Inside a robot's leg drive, this hub joins the motor's magnet ring to the shaft of the gear's sun wheel. It also holds the magnet that an encoder reads.

Distances run backward from the spacer face on which the hub stops (0).

- Shaft: its end reaches 14.3 mm and is 4.5 mm in diameter, with a straight knurl raised to 4.59 mm.
- Magnet ring: bore 40 mm, outside 49.8 mm, 22 mm long, from -7.5 to 14.5 mm. It is bonded on.
- Encoder magnet: 6 mm in diameter, 2.5 mm thick, on the axis, with its rear face at 17 mm.
- A fixed bearing boss, 18 mm in diameter, comes from the front and ends at -0.5 mm. A fixed wall stands at -10.5 mm.

Peak torque is 2.6 N m at speeds up to 1,000 rpm. The encoder needs its magnet to run true. 80 a year.

The bearing boss reaches into the magnet ring, so the hub has to be a cup around it. I turn it from 6061, which is light on a fast rotor.

The cup is 35 mm inside and 39.96 mm outside, leaving a 2.5 mm wall and a bond gap under the magnet ring. The ring stops against a 1 mm flange at the front. It is supported over 14 of its 22 mm; carrying the seat further back would only add mass.

Torque is the harder task, since 2.6 N m at the small shaft is about 1,150 N at the knurl. A 10 mm boss therefore carries the 4.5 mm bore back to 14.5 mm, so the knurl cuts in along the whole shaft end.

Behind the bore is a pocket of 6.1 mm, 2 mm deep, for the encoder magnet. Pocket and bore are cut in one chucking, so the magnet runs true with the shaft.

CAD program (FreeCAD, mm):

```python
"""Hip rotor hub. The spacer face, 0 in the brief, lies at z = -31 here, and backward is toward -z."""

import FreeCAD as App
import Part
from FreeCAD import Vector

LEAD_IN = 0.3
LONGER = 10
ROTOR_BORE = 40
FIT = 0.04
Z_STACK = -25.5
Z_CUP = -31
Z_SHAFT = -35.5
Z_HUB = -37.5
SHAFT_END_D = 4.5
ROTOR_WALL = 2.5
ROTOR_OVER = 2
MAGNET_D = 6
MAGNET_BOSS_D = 10


def outline(section):
    """Corners in the XZ plane of a turned section given as (diameter, z) or (diameter, z, chamfer)."""
    points, out = [Vector(p[0] / 2, 0, p[1]) for p in section], []
    for k, p in enumerate(points):
        if len(section[k]) > 2:
            out += [p + (points[j % len(points)] - p).normalize() * section[k][2] for j in (k - 1, k + 1)]
        else:
            out.append(p)
    return out


def turned(section):
    points = outline(section)
    face = Part.Face(Part.makePolygon(points + [points[0]]))
    return face.revolve(Vector(0, 0, 0), Vector(0, 0, 1), 360)


def rotor_hub_section():
    seat, room, front = ROTOR_BORE - FIT, ROTOR_BORE - 2 * ROTOR_WALL, Z_STACK + ROTOR_OVER
    end, floor = Z_HUB - LONGER, Z_SHAFT - LONGER
    boss = [(MAGNET_BOSS_D, Z_HUB), (MAGNET_BOSS_D, end, LEAD_IN)]
    return [(SHAFT_END_D, Z_CUP, LEAD_IN), (room, Z_CUP), (room, front + 1), (seat + 3, front + 1), (seat + 3, front), (seat, front),
            (seat, Z_HUB, 0.5), *boss, (MAGNET_D + 0.1, end), (MAGNET_D + 0.1, floor), (SHAFT_END_D, floor)]


result = turned(rotor_hub_section())
Part.show(result)
```
